A rail grips a cajon by its sides and crosses in front of its drum plate. Two equal flanges, one above and one below, tie the rail's front to its clamps. Datum: middle of the cajon's front face, x along it, y backward.

- Three posts, M3 threads at y −16 and x −150, 45 and 150.
- Two clamp holders, M3 threads at x ±178, y 10 and 28.
- The rail's face plate has its front at y −30.
- Cajons up to 320 mm wide must pass between the clamps. The drum plate vibrates and may not be touched; keep 3 mm off it.
- Each clamp pushes its holder outward with 300 N at y 19, shared by both flanges.
- The player's calves brush past the ends.
- The rail is carried by hand, so keep it light.

Make 100 a year.

The flange works as a flat C-clamp: the holders push its ends apart, and the strip in front of the cajon bends in its own plane. A flat sheet is stiff that way, so one laser-cut piece of 3 mm 5052 aluminium does it, powder coated and with no bends.

The strip runs from y −30 to −4, 26 mm deep and 4 mm clear of the drum plate. Half the clamp force at 36 mm from the strip's middle gives 150 × 36 / 338 = 16 MPa, plus 2 MPa of pull, far below yield.

The ears are 21 mm wide and start at x ±163, which leaves 3 mm beside the widest cajon. Their inner corners have a 3 mm radius, since the load turns there. The outer front corners are rounded to 10 mm for the player's legs. Seven 3.4 mm holes take the M3 screws.

CAD program (CadQuery, mm):

```python
"""Rail flange."""

import cadquery as cq

M3_CLEAR = 3.4
RAIL_Y = -30
RAIL_T = 3
PLATE_T = 5  # the rail's face plate, in front of the posts
GRID_END = 150
FLANGE_L, FLANGE_BACK, EAR_BACK, EAR_INSIDE, EAR_R = 368, -4, 34, 163, 10
BLOCK_D = 18
SPACER_X = 45
BLOCK_Y = RAIL_Y + PLATE_T + BLOCK_D / 2
HOLDER_W = 30
HOLDER_T = 12
HOLDER_SCREW = 9
CLAMP_Y = EAR_BACK - HOLDER_W / 2
HOLDER_X = FLANGE_L / 2 - HOLDER_T


def both(v):
    return -v, v


FLANGE_HOLES = [(x, BLOCK_Y) for x in (-GRID_END, SPACER_X, GRID_END)]
FLANGE_HOLES += [(x, CLAMP_Y + y) for x in both(HOLDER_X + HOLDER_T / 2) for y in both(HOLDER_SCREW)]

OUTLINE = [
    (-FLANGE_L / 2, RAIL_Y),
    (FLANGE_L / 2, RAIL_Y),
    (FLANGE_L / 2, EAR_BACK),
    (EAR_INSIDE, EAR_BACK),
    (EAR_INSIDE, FLANGE_BACK),
    (-EAR_INSIDE, FLANGE_BACK),
    (-EAR_INSIDE, EAR_BACK),
    (-FLANGE_L / 2, EAR_BACK),
]

flange = (
    cq.Workplane("XY")
    .polyline(OUTLINE)
    .close()
    .extrude(RAIL_T)
    .edges("|Z exc (<Y or >Y)")
    .fillet(3)
    .edges("|Z and <Y")
    .fillet(EAR_R)
    .edges("|Z and >Y")
    .fillet(2)
    .faces(">Z")
    .workplane(origin=(0, 0, 0))
    .pushPoints(FLANGE_HOLES)
    .hole(M3_CLEAR)
)

result = flange
```
